A crossed roller bearing carries everything beyond one joint of a robot arm. This part holds its outer ring against the gear case, and keeps the grease in at the front. Distances run back from the front face.

- Hub seal: 73 mm outside, 4 mm wide, at 1 to 5 mm. A 71 mm hub turns just inside its mouth, 0.5 mm deep.
- Bearing: 76 mm outside, 8 mm wide, at 6 to 14 mm. It may be supplied up to 0.12 mm narrow.
- Gear case: a 76 mm spigot with an O-ring follows the bearing and ends in a shoulder at 19 mm, with six M3 threads on an 82 mm circle.
- A cover of 89 mm bore surrounds the joint. A rib inside it, of 87.6 mm bore and at 6.5 to 9 mm, centres it on this part.
- Load: 200 Nm of tilting at peak, which must not open the clamped joint.
- 20 a year.

The tilting moment sets the clamping force: 4 × 200 / 0.076 = 10.5 kN. Six M3 screws at 1.3 Nm give about 13 kN, so the joint stays closed.

That force passes through the step in front of the bearing. Because the seal is 3 mm smaller than the bearing, the step has solid metal behind it from 73 to 76 mm. This land is 351 mm², and sees about 37 MPa, which 6061-T6 takes easily. A seal as large as the bearing would leave only a 1 mm lip to carry it.

The ring is 18.8 mm long and stops 0.2 mm short of the gear case's shoulder. Even with a bearing 0.12 mm narrow, the screws squeeze the bearing and not the case.

It is turned, then milled to 81 mm between the screws, leaving 2.5 mm of wall round the bearing. At the six lobes it keeps 87 mm. Only 0.8 mm of metal remains outside each screw hole. It closes the hole, and centres the cover's rib with 0.3 mm of play on each side, so the lobes must keep their 87 mm.

The part in CadQuery (millimetres):

```python
"""Medium bearing ring."""

from math import acos, cos, degrees, radians, sin
import cadquery as cq


def polar(radius, angle):
    return radius * cos(radians(angle)), radius * sin(radians(angle))


LEAD_IN = 0.5
SMALL_LEAD_IN = 0.3
CLAMP_GAP = 0.2
SEAL_LIP = 1
LOBE = 8.6
LOBE_ROOT = 6.5

outer, ring_length = 87, 19
mount_circle = 79
ring_circle, ring_clear = 82, 3.4
count, start = 6, 30
seal_front = -1
hub_seal = (65, 73, 4)
crossed = (60, 76)
ring_d = 81

hub_seal_back = seal_front - hub_seal[2]
crossed_front = hub_seal_back - SEAL_LIP
ring_back = CLAMP_GAP - ring_length


def lobed(d):
    """A circle with a rib out to each screw."""
    reach = mount_circle / 2
    rim, rib = d / 2 + LOBE_ROOT, LOBE / 2 + LOBE_ROOT
    half = degrees(acos((rim**2 + reach**2 - rib**2) / (2 * rim * reach)))
    step = 360 / count
    outline = cq.Workplane("XY").moveTo(*polar(rim, start - half))
    for k in range(count):
        angle = start + k * step
        outline = (
            outline
            .threePointArc(polar(reach + rib, angle), polar(rim, angle + half))
            .threePointArc(polar(rim, angle + step / 2), polar(rim, angle + step - half))
        )
    return outline.close().offset2D(-LOBE_ROOT, "arc")


# Half section as (radius, z), each open edge chamfered
outside = outer / 2
seat = hub_seal[1] / 2
lip = seat - 1
bore = crossed[1] / 2
section = [
    (outside - LEAD_IN, 0),
    (outside, -LEAD_IN),
    (outside, ring_back + LEAD_IN),
    (outside - LEAD_IN, ring_back),
    (bore + LEAD_IN, ring_back),
    (bore, ring_back + LEAD_IN),
    (bore, crossed_front),
    (lip + SMALL_LEAD_IN, crossed_front),
    (lip, crossed_front + SMALL_LEAD_IN),
    (lip, hub_seal_back - SMALL_LEAD_IN),
    (lip + SMALL_LEAD_IN, hub_seal_back),
    (seat, hub_seal_back),
    (seat, -LEAD_IN),
    (seat + LEAD_IN, 0),
]

ring = cq.Workplane("XZ").polyline(section).close().revolve(360, (0, 0), (0, 1))
ring = ring.intersect(lobed(ring_d).extrude(ring_back))

holes = (
    cq.Workplane("XY")
    .polarArray(ring_circle / 2, start, 360, count)
    .circle(ring_clear / 2)
    .extrude(-ring_length)
)

result = ring.cut(holes)
```
